One of two arms that grip a phone on a school robot. Sizes in mm: x from the holder's middle, y back from the phone's back, z up from the tilt hinge.
1. Pivot: a 4.5 post along y at x 18, z 8.5, up to y 6.5, in an open corner of the foot.
2. A 6 mm spring, at y 4.8, z 1.7, pushes outward with 50 N at x 8.3. In front of it the 3 mm hinge pin runs along x at y 0, z 0.
3. Both arms must open alike: the opposite arm has a fork with a 2.3 slot at x 0, z 5.8, from y -4.1 to 0.3. The foot's stops at x 4 to 6 allow 4.5 degrees inward and 2.5 outward from a 76 wide phone.
4. A rubber pad, 8 across and 3 thick, meets the phone's side at y -4.5, z 83.
5. Phones: 67 to 78 wide, 6.5 to 9.5 thick, lower edge at z 12, pushed in from above. They must not fall forward or back.
6. Pupils pull outward with 20 N at the pad.
7. 1,000 a year.

The pull settles the material. Just above the hub the arm is about 4.2 mm thick and 9.2 mm deep, and 20 N acts 65 mm higher: 1,300 N mm on 27 mm³ is 48 MPa. ABS would yield; nylon with 30% glass does not.

Below the pivot a tail with two lips seats the spring, which presses the pad on with 50 x 6.8/74.5 = 4.6 N, less friction. From the tail an arm runs to the middle and ends in a round 2.2 mm tooth for the fork; the same arm meets the stops. A solid hub joins eye, tail and arm, cored so that it does not sink.

At the top one finger reaches in front of the phone, 9.8 mm from its back, and another behind it. They stand at different heights, near z 91 and 72, so a mould that opens front to back forms both without a slide. A ramp above the pad leads the phone's corner in and keeps it off the rubber's edge.

The model, in build123d:

```python
"""Left lever."""

import math
from functools import cache
from build123d import *

DRAFT = 0.75
SHUT_OFF = 3.5
FOOT_R = 10
FOOT_TOP = 11.5
LIP_BACK = -9.8
PLATE = 3.2
PIVOT = (18, 8.5)
PIVOT_D = 4.6
EYE_R = 4
EYE_BACK = 6.2
HUB_TOE = 11.2
HUB_TOP = 18
HUB_SLOPE = 55
HUB_BLEND = 4
HUB_CORE, HUB_CORE_D, HUB_CORE_END = (19.2, 14.2), 1.8, 5.5  # a pocket from the front keeps the hub from sinking
LEVER_LINE = [(19.8, 10), (20.4, 19), (23.6, 27.5), (30.5, 36.5), (37.8, 45.5), (42.6, 55.5), (44, 66), (43.3, 77), (43.7, 86), (46, 94.8)]
LEVER_FRONT = [(0.3, 48), (0, 55), (-1.8, 62), (-6.5, 70), (-10.3, 80), (-12.5, 87)]
LEVER_FRONT_WAYS = ((0, 1), (-0.3, 1))
LEVER_BACK, LEVER_TOP, LEVER_THICK = 9.5, 96, (4.2, 3.3)  # thick: at the root and at the tip
FRONT_FINGER, REAR_FINGER, FINGER_R = ((44.8, 90.3), (36.3, 92.8)), ((43.3, 72.5), (33.5, 72.5)), 4.7
REAR_FINGER_R, REAR_PAD_X = 4.3, 41.1
GRIP_PAD, GRIP_AT = (8, 3), (-4.5, 83)  # a rubber pad bears on each side of the phone
RAMP, FINGER_SLOT = [(38.6, 87.3), (38.6, 87.8), (44.1, 95.5), (45, 95), (43.5, 87.3)], [(40.6, 88.6), (44.3, 88.6), (44.8, 94.2)]
TAIL_X, TAIL_BACK, SPRING_AT = (8.3, 11.4), 7, (4.8, 1.7)
TAIL_FRONT = [(1.9, 1.9), (0.3, 3.2)]  # the tails step back round the hinge pin
ARM_Z = 5.8
ARM_HALF = 2.1
ARM_DEPTH = 4.4
TOOTH_D = 2.2
SPRING_D = 6
PHONE = (75.9, 8.9, 152.9)
GRIP_X = PHONE[0] / 2 + GRIP_PAD[1] - 0.03


def boss(points, d, tip, root, plane=Plane.XY, draft=DRAFT):
    """Round bosses or cored pockets: d across at the tip, with draft toward the root."""
    with BuildPart() as bosses:
        with BuildSketch(plane.offset(root)):
            with Locations(*points):
                Circle(d / 2 + abs(tip - root) * math.tan(math.radians(draft)))
        extrude(amount=tip - root, taper=draft)
    return bosses.part


def rib(xs, ys, tip, root, plane=Plane.XY, draft=DRAFT, radius=0):
    """A rib, block or cored pocket: xs by ys at the root, with draft toward the tip."""
    with BuildPart() as block:
        with BuildSketch(plane.offset(root)) as outline:
            with Locations((sum(xs) / 2, sum(ys) / 2)):
                Rectangle(abs(xs[1] - xs[0]), abs(ys[1] - ys[0]))
            if radius:
                fillet(outline.vertices(), radius)
        extrude(amount=tip - root, taper=draft)
    return block.part


def across(points, xs):
    """An outline of (y, z) points drawn out along x."""
    with BuildPart() as prism:
        with BuildSketch(Plane.YZ.offset(xs[0])):
            Polygon(*points, align=None)
        extrude(amount=xs[1] - xs[0], dir=(1, 0, 0))
    return prism.part


BACKWARD = Plane.XZ  # sketches of the holder: x and height; an offset goes toward the front
LEVER_GAP = (PIVOT[0] - EYE_R - 0.9, PIVOT[1] - EYE_R - 0.4)  # the corner of the foot that is open for a lever: beyond this x and over this z


def hub_flank(z, clear=0):
    """The point at height z on the sloping side of the left lever's hub, or so far clear of that side."""
    slope = math.radians(HUB_SLOPE)
    return HUB_TOE + (z - ARM_Z - ARM_HALF) / math.tan(slope) - clear / math.sin(slope), z


def lever_side():
    """The lever's outline seen from the side, right across it."""
    low, (front, _) = -FOOT_R, LEVER_FRONT[-1]
    with BuildPart() as side:
        with BuildSketch(Plane.YZ):
            with BuildLine():
                Spline(*LEVER_FRONT, tangents=LEVER_FRONT_WAYS)
                Polyline(LEVER_FRONT[-1], (front, LEVER_TOP + 3), (front + 5, LEVER_TOP + 3))
                Spline((front + 5, LEVER_TOP + 3), (-1, LEVER_TOP - 0.5), (6.3, LEVER_TOP - 7), (LEVER_BACK - 0.6, 76), (LEVER_BACK, 55), tangents=((1, -0.5), (0, -1)))
                Polyline((LEVER_BACK, 55), (LEVER_BACK, FOOT_TOP + 1.2), (EYE_BACK, FOOT_TOP + 1), (EYE_BACK, LEVER_GAP[1]), (TAIL_BACK, LEVER_GAP[1] - 0.3), (TAIL_BACK, low),
                         (TAIL_FRONT[0][0], low), *TAIL_FRONT, LEVER_FRONT[0])
            make_face()
        extrude(amount=60, dir=(1, 0, 0))
    return side.part


def finger(line, r, tip, root):
    """A round-ended finger from line[0] on the paddle to line[1], with draft from its root plane."""
    with BuildPart() as body:
        with BuildSketch(BACKWARD.offset(root)):
            (x0, z0), (x1, z1) = line
            with Locations(Pos(x1, z1) * Rot(Z=math.degrees(math.atan2(z0 - z1, x0 - x1)))):
                Circle(r)
                Rectangle(math.dist(*line), 2 * r, align=(Align.MIN, Align.CENTER))
        extrude(amount=tip - root, taper=DRAFT)
    return body.part


def drawn_back(points, tip, root, radius=0, draft=DRAFT):
    """An outline of (x, z) points drawn out from the offset root toward tip, with draft."""
    with BuildPart() as prism:
        with BuildSketch(BACKWARD.offset(root)) as outline:
            Polygon(*points, align=None)
            if radius:
                fillet(outline.vertices(), radius)
        extrude(amount=abs(tip - root), dir=(0, math.copysign(1, root - tip), 0), taper=draft)
    return prism.part


@cache
def lever_body():
    """The left lever without its arm."""
    front, seat, spring_z, lip, toe = -LEVER_FRONT[-1][0], GRIP_X, SPRING_AT[1], SPRING_D / 2 + 0.15, hub_flank(ARM_Z + ARM_HALF)
    path = Edge.make_spline([Vector(x, z) for x, z in LEVER_LINE], parameters=list(range(len(LEVER_LINE))))
    with BuildPart() as lever:
        for level in (front + 0.5, -LEVER_BACK - 0.5):
            half = lambda t: (LEVER_THICK[0] + (LEVER_THICK[1] - LEVER_THICK[0]) * t) / 2 + (level + LEVER_BACK) * math.tan(math.radians(DRAFT))
            with BuildSketch(BACKWARD.offset(level)):
                with BuildLine():
                    steps = [k / 18 for k in range(19)]
                    flanks = [[path @ t + (path % t).cross(Vector(0, 0, way)) * half(t) for t in steps] for way in (1, -1)]
                    for flank in flanks:
                        Spline(*flank)
                    for end in (0, -1):
                        Line(flanks[0][end], flanks[1][end])
                make_face()
        loft(ruled=True)
        with BuildSketch(BACKWARD) as root:  # eye, hub and tail; two lips seat the spring
            with Locations(PIVOT):
                Circle(EYE_R)
            Polygon((TAIL_X[0] - 1.2, spring_z - lip - 1.1), (TAIL_X[1], spring_z - lip - 1.1), (TAIL_X[1], LEVER_GAP[1]), (PIVOT[0], PIVOT[1] - EYE_R), LEVER_LINE[0], hub_flank(HUB_TOP),
                    toe, (TAIL_X[0] - 1.2, ARM_Z + ARM_HALF), (TAIL_X[0] - 1.2, spring_z + lip), (TAIL_X[0], spring_z + lip), (TAIL_X[0], spring_z - lip),
                    (TAIL_X[0] - 1.2, spring_z - lip), align=None)
            fillet(root.vertices().sort_by_distance(toe)[0], HUB_BLEND)
        extrude(amount=-TAIL_BACK - 1, taper=0.6)
        # behind the front finger a ramp leads the phone's corner in, and shields the edge of the pad on the land below it; both fingers are cored by a slot
        add(finger(FRONT_FINGER, FINGER_R, -LIP_BACK, front))
        add(drawn_back(RAMP, 2.5, -LIP_BACK))
        add(rib((seat - (front + GRIP_AT[0]) * math.tan(math.radians(DRAFT)), seat + 2.5), (GRIP_AT[1] - GRIP_PAD[0] / 2 - 0.3, RAMP[0][1] + 0.5), 0, front, BACKWARD))
        add(finger(REAR_FINGER, REAR_FINGER_R, -LEVER_BACK, -0.1))
        with BuildSketch(Plane.XY.offset(REAR_FINGER[0][1])):  # the rear finger thins toward its tip
            Polygon((REAR_FINGER[1][0] - FINGER_R, PLATE - 0.6), (REAR_FINGER[1][0] + 1, PLATE), (REAR_FINGER[0][0] - 1.5, LEVER_BACK - 0.8), (REAR_FINGER[0][0] - 1.5, 12), (REAR_FINGER[1][0] - FINGER_R, 12), align=None)
        extrude(amount=FINGER_R, both=True, mode=Mode.SUBTRACT)
        x, z, flare = *REAR_FINGER[0], (front + 0.1) * math.tan(math.radians(SHUT_OFF))  # a pad that gives the core its draft
        flanks = [(0.1, z - REAR_FINGER_R), (0.1, z + REAR_FINGER_R), (-front, z + REAR_FINGER_R + flare), (-front, z - REAR_FINGER_R - flare)]
        add(rib((REAR_PAD_X, x), (0, LEVER_TOP), front, -0.1, BACKWARD) & across(flanks, (0, 60)))
        add(lever_side(), mode=Mode.INTERSECT)
        add(drawn_back(FINGER_SLOT, 4, front + 0.5, radius=0.7), mode=Mode.SUBTRACT)
        base, tip = (Vector(point) for point in REAR_FINGER)
        add(finger([tuple(base + (tip - base) * share)[:2] for share in (0.22, 0.55)], 1.7, -1.5, -LEVER_BACK - 0.5), mode=Mode.SUBTRACT)
        add(boss([PIVOT], PIVOT_D + 0.25, 0, -EYE_BACK - 0.1, BACKWARD, draft=0.6), mode=Mode.SUBTRACT)
        add(boss([HUB_CORE], HUB_CORE_D, -HUB_CORE_END, 0, BACKWARD), mode=Mode.SUBTRACT)
    return lever.part


def lever_arm(fork):
    """From the tail to the middle of the foot, where one lever's round tooth lies in the other's fork, so that both open alike."""
    slot, neck = TOOTH_D / 2 + 0.05, TOOTH_D / 2 - 0.35
    half = [(3.6, ARM_HALF), (3, slot + 1.35), (-1.2, slot + 1.35), (-1.2, slot), (2, slot)] if fork else [(3.6, ARM_HALF), (2.2, neck), (0, neck)]
    half = [(TAIL_X[1] - 0.1, ARM_HALF), *half]
    with BuildPart() as arm:
        with BuildSketch(BACKWARD.offset(-LEVER_FRONT[0][0])):
            with Locations((0, ARM_Z)):
                Polygon(*half, *((x, -z) for x, z in half[::-1]), align=None)
                if not fork:
                    Circle(TOOTH_D / 2)
        extrude(amount=ARM_DEPTH, taper=0.6)
    return arm.part


@cache
def make_left_lever():
    with BuildPart() as lever:
        add([lever_body(), lever_arm(fork=False)])
    return lever.part


result = make_left_lever()
```
